- Middle housing of a small servo motor; holds the stator and joins front flange to rear housing. Datum: motor axis and front joint face; connector side is +x.
- Stator: 82.08 mm diameter, 25 to 70 mm behind the datum, 3.8 Nm, about 25 W of heat. Potted in the housing with epoxy, from 14.5 to 85 mm.
- Rear joint at 124 mm. Both neighbours have 82 mm registers, 5.5 mm long.
- M4 screws, repeated every 90°: front from (38.7, 24), rear from (38.3, 22.6). Rear dowel, 3 mm, at (38.6, -23).
- Two lead ducts at ±30°, 13.2 mm wide, reaching 39.7 mm from the axis, from 86 mm to the rear.
- Receptacle on +x, 105.5 mm back, seated 44.3 mm from the axis: 12.8 mm pilot, 16 mm O-ring, four M2.5 at ±9.9 mm.
- A key must pass along the corners to M6 heads on a 100 mm circle.
- Motors stand at 100 mm pitch. Hosed down, IP65.
- 20,000 a year.

Everything long in this part runs parallel to the axis: the key's path, the ducts' channels and the outside. An extrusion in 6063-T6 gives all of it without draft and conducts heat well.

The sides are crowned, 90 mm across. Corner grooves with a 10 mm radius clear the bolt heads and leave 2.7 mm of wall outside the stator's seat. The as-extruded bore is 76 mm, with two channels 13.3 mm wide and 40 mm deep from the axis.

The front is bored to 82 mm for 70 mm, which takes register and stator; the rear for 5.8 mm. Both are cut in one chucking, so the two ends line up. The stator is 0.08 mm oversize. At 120 °C the seat grows by 0.19 mm and lets it in.

The receptacle gets a milled flat. Its threads are blind, 4.6 mm deep, because they lie outside the O-ring. The M4 threads are blind too.

CAD program (CadQuery, mm):

```python
"""Stator housing. Origin at its front end; +z points forward, to the shaft end.

JOINT_Z, STACK_Z and the z in BRAKE are measured from the front flange's mounting face, which lies FLANGE_T ahead of the origin.
"""

from math import hypot, radians, sqrt, tan
import cadquery as cq

FRAME = 90                      # across the crowns of the sides
CROWN_R = 200
GROOVE_AT, GROOVE_R = 28, 10    # corner grooves, which let a key reach the mounting bolts
EDGE_R = 1.2
JOINT_Z = -134                  # between stator housing and rear housing
LEAD = 0.5                      # lead-in chamfers
FLANGE_T = 10
BOLT_PCD = 100
FRONT_SCREW = (38.7, 24)
REGISTER_L = 5.5
DOWEL_AT = (38.6, -23)
DOWEL_D = 3
DOWEL_L = 16
STACK_Z = -80                   # rear face of both stacks
STATOR_D = 82
HOUSING_BORE = 76
DUCT_ANGLES = -30, 30
CHANNEL_X, CHANNEL_W = 40, 13.3     # in the stator housing's bore; the potting fills their front ends and keys the stator when heat eases its fit
REAR_SCREW = (38.3, 22.6)
BRAKE = dict(z=-115.5, pad=44.3)
SOCKET_PITCH = 19.8
SOCKET_HOLE = 13
SOCKET_THREAD_L = 4.6           # blind, since the screws lie outside the O-ring
PAD_W = 28
PITCH = {2.5: 0.45, 3: 0.5, 4: 0.7, 6: 1}
THREAD_L = {2.5: 6, 3: 7, 4: 14}    # blind threads; each is drilled three pitches deeper


def pinwheel(x, y):
    return [(x, y), (-y, x), (-x, -y), (y, -x)]


def slope(height, angle):
    return height * tan(radians(angle))


FRONT_SCREWS, REAR_SCREWS = pinwheel(*FRONT_SCREW), pinwheel(*REAR_SCREW)
SOCKET_SCREWS = pinwheel(SOCKET_PITCH / 2, SOCKET_PITCH / 2)


def revolved(points):
    """A section through (x, z), revolved about the z axis."""
    return cq.Workplane("XZ").polyline(points).close().revolve(360, (0, 0, 0), (0, 1, 0))


def blind_thread(d, depth):
    """A tapped hole below z = 0, with the rest of its tap drill's hole."""
    core, drilled = (d - PITCH[d]) / 2, depth + 3 * PITCH[d]
    return revolved([(0, 0), (d / 2, 0), (d / 2, -depth), (core, -depth), (core, -drilled), (0, -drilled - slope(core, 20))])


def drilled_hole(d, depth):
    """A blind hole below z = 0 that ends in the drill's point."""
    return revolved([(0, 0), (d / 2, 0), (d / 2, -depth), (0, -depth - slope(d / 2, 20))])


def placed(tool, workplane, points):
    """Copies of a tool at points of a workplane."""
    return workplane.pushPoints(points).eachpoint(lambda loc: tool.val().moved(loc), True)


def crowned_square():
    back = CROWN_R - FRAME / 2
    corner = (sqrt(2 * CROWN_R**2 - back * back) - back) / 2
    corners = pinwheel(corner, corner)
    square = cq.Workplane("XY").moveTo(*corners[-1])
    for crown, end in zip(pinwheel(FRAME / 2, 0), corners):
        square = square.threePointArc(crown, end)
    return square.close()


def body(length):
    """The body of the housing: crowned sides and corner grooves."""
    groove = cq.Sketch().rect(FRAME, FRAME).vertices().fillet(GROOVE_R)
    return (
        crowned_square()
        .extrude(-length)
        .rarray(2 * GROOVE_AT + FRAME, 2 * GROOVE_AT + FRAME, 2, 2)
        .placeSketch(groove)
        .cutBlind(-length)
        .edges("|Z")
        .filter(lambda e: hypot(e.Center().x, e.Center().y) > BOLT_PCD / 2)
        .fillet(EDGE_R)
    )


HOUSING_L = -FLANGE_T - JOINT_Z
STATOR_SEAT = [(STATOR_D / 2 + LEAD, 0), (STATOR_D / 2, -2 * LEAD), (STATOR_D / 2, STACK_Z + FLANGE_T)]
REAR_SEAT = [(STATOR_D / 2 + LEAD, -HOUSING_L), (STATOR_D / 2, 2 * LEAD - HOUSING_L), (STATOR_D / 2, REGISTER_L + 0.3 - HOUSING_L)]
DOWEL_DRILL = (DOWEL_D - 0.2, DOWEL_L / 2 + 1)  # before reaming


def channelled_bore(length):
    bore = cq.Workplane("XY").circle(HOUSING_BORE / 2).extrude(-length)
    for angle in DUCT_ANGLES:
        channel = cq.Workplane("XY").center(CHANNEL_X / 2, 0).rect(CHANNEL_X, CHANNEL_W).extrude(-length)
        bore = bore.union(channel.rotate((0, 0, 0), (0, 0, 1), angle))
    return bore.edges("|Z").filter(lambda e: abs(e.Center().y) > 1).fillet(0.4)


housing = body(HOUSING_L).cut(channelled_bore(HOUSING_L))
for seat in STATOR_SEAT, REAR_SEAT:
    housing = housing.cut(revolved([(0, seat[0][1]), *seat, (0, seat[-1][1])]))

rear = cq.Workplane("XY", origin=(0, 0, -HOUSING_L))
screw_hole = blind_thread(4, THREAD_L[4])
housing = housing.cut(placed(screw_hole, cq.Workplane("XY"), FRONT_SCREWS))
housing = housing.cut(placed(screw_hole.rotate((0, 0, 0), (1, 0, 0), 180), rear, REAR_SCREWS))

dowel_drilling = drilled_hole(*DOWEL_DRILL).rotate((0, 0, 0), (1, 0, 0), 180)
housing = housing.cut(placed(dowel_drilling, rear, [DOWEL_AT]))
housing = housing.cut(rear.pushPoints([DOWEL_AT]).circle(DOWEL_D / 2).extrude(DOWEL_L / 2))

# Flat for the brake connector
pad = cq.Workplane(cq.Plane(origin=(BRAKE["pad"], 0, BRAKE["z"] + FLANGE_T), xDir=(0, 0, -1), normal=(1, 0, 0)))
housing = housing.cut(pad.rect(PAD_W, FRAME).extrude(2))
housing = housing.cut(pad.circle(SOCKET_HOLE / 2).extrude(-10))
housing = housing.cut(placed(blind_thread(2.5, SOCKET_THREAD_L), pad, SOCKET_SCREWS))

result = housing
```
